Each roller of a mecanum wheel turns on a fixed pin held at both ends in nylon lobes.

- Roller bore: 3.25 mm, greased.
- The lobes' faces stand 18.3 mm either side of the roller's middle.
- Outer lobe: a blind hole, 2.9 mm in diameter and 2.7 mm deep.
- Inner lobe: a 2.9 mm hole right through, by which the pin enters. It needs at least 3 mm of grip, since it does most to keep the pin from backing out.
- Load: up to 66 N, at worst at the roller's middle.
- The pin is pushed through the first lobe and the roller, and must find the blind hole unseen.
- It must not rust in a classroom.
- 72,000 are needed a year.

I start from the bending load. With 66 N at the middle of a 36.6 mm span, the moment is 66 x 36.6 / 4 = 604 N mm. A 3 mm pin then sees 228 MPa, which hard-drawn stainless wire carries. A 2.5 mm pin would see 394 MPa, which such wire carries too, but it would bend twice as far.

The length is the sum of its seats: 2.7 mm in the outer lobe, 36.6 mm between the faces and 3.7 mm in the inner lobe, so 43 mm.

At 72,000 a year the pin should not be turned. It is cropped from 304 wire and pointed in the same blow. The point tapers to 2.4 mm over 0.6 mm, so it finds the 2.9 mm hole by itself. The other end has only its edge broken, and a knurl rolled there grips the inner lobe. Between the ends it is plain wire, smooth enough to be the roller's bearing.

The part in FreeCAD (millimetres):

```python
"""Roller pin. Pointed at one end, and knurled at the other, where it grips the inner lobe.
The knurl takes up the last 3.6 mm and is not drawn. z = 0 is the pin's middle, 0.5 mm from the roller's middle toward the inner lobe; the point is at -z."""

import FreeCAD as App
import Part
from FreeCAD import Vector

PIN_D = 3
PIN_LENGTH = 43


def turned(*profile):
    """A solid of revolution about z, from (radius, z) corners."""
    points = [Vector(r, 0, z) for r, z in profile]
    face = Part.Face(Part.makePolygon(points + points[:1]))
    return face.revolve(Vector(0, 0, 0), Vector(0, 0, 1), 360)


PIN_PROFILE = [(0, -PIN_LENGTH / 2), (PIN_D / 2 - 0.3, -PIN_LENGTH / 2), (PIN_D / 2, 0.6 - PIN_LENGTH / 2),
               (PIN_D / 2, PIN_LENGTH / 2 - 0.2), (PIN_D / 2 - 0.2, PIN_LENGTH / 2), (0, PIN_LENGTH / 2)]

result = turned(*PIN_PROFILE)
Part.show(result)
```
